- A welded box boom needs one cross wall inside its slim front part, to keep the section square when the arm is twisted.
- Box at that place: 180 mm between the side walls; 225 mm from lower to upper plate, measured square to the lower plate. All four plates are 16 mm thick. The upper plate leans 6 degrees to the lower one.
- In each corner a 25 x 4 mm weld-backing bar lies flat on the side wall, its edge 0.6 mm from the upper or lower plate. The bars run through unbroken.
- The upper plate is welded on last, when nobody can reach inside.
- Twist: about 18 kN m, when the tool is pushed sideways.
- 40 a year.

The wall can be welded to the sides and the lower plate, but not to the upper one, which closes the box. So it fills the 180 mm width and is 223 mm high. That leaves about 2 mm under the upper plate, enough for its 6 degree slope across the wall's thickness.

The twist makes a shear flow of 18,000,000/(2 · 196 · 241) = 190 N/mm round the box. Even if all of it passed through this wall, 10 mm of S355 would see only 19 MPa.

The corners are cut off at 45 degrees, 30 mm each way, to pass the backing bars. At the bar's inner face, 4 mm from the side wall, the cut is 26 mm high and the bar's edge is at 25.6 mm; a 25 mm cut would foul it. The outline is flat and has no holes, so it is laser-cut and welded in as it comes.

CAD program (CadQuery, mm):

```python
"""Neck bulkhead."""

import math
import cadquery as cq

SIDE_GAP = 2
LINK_WIDTH = 208
EAR_Z = LINK_WIDTH / 2 + SIDE_GAP
BOOM_WIDTH = 2 * EAR_Z
BOOM_PLATE = 16
BOOM_BACK = ((-35, 56), (1240, 865, 690), (3020, 208))
BOOM_BELLY = ((3130, 1), (1425, 435, 900), (22, -62))
NECK_BULKHEAD = (2500, 0, 1)  # x, and the straights of belly and back that it stands between
BULKHEAD_PLATE = 10
BULKHEAD_CLIP = 30


def way(angle):
    return cq.Vector(math.cos(math.radians(angle)), math.sin(math.radians(angle)))


def heading(a, b):
    return math.degrees(math.atan2(b[1] - a[1], b[0] - a[0]))


def on_line(a, b, x):
    return x, a[1] + (b[1] - a[1]) * (x - a[0]) / (b[0] - a[0])


BOOM_INSIDE = BOOM_WIDTH - 2 * BOOM_PLATE


def bulkhead_height(belly, back, x, low, high):
    """Height of a bulkhead that stands square on the belly and stops just short of the back."""
    foot = on_line(*belly[low:low + 2], x)
    top = heading(*back[high:high + 2])
    angle = heading(belly[low + 1], belly[low]) + 90
    rise = cq.Vector(*back[high][:2]) - cq.Vector(*foot)
    return math.floor(rise.dot(way(top + 90)) / way(angle).dot(way(top + 90)) - 1.2)


width = BOOM_INSIDE
height = bulkhead_height(BOOM_BELLY, BOOM_BACK, *NECK_BULKHEAD)

result = (
    cq.Workplane("XY")
    .rect(width, height)
    .extrude(BULKHEAD_PLATE)
    .edges("|Z")
    .chamfer(BULKHEAD_CLIP)
)
```
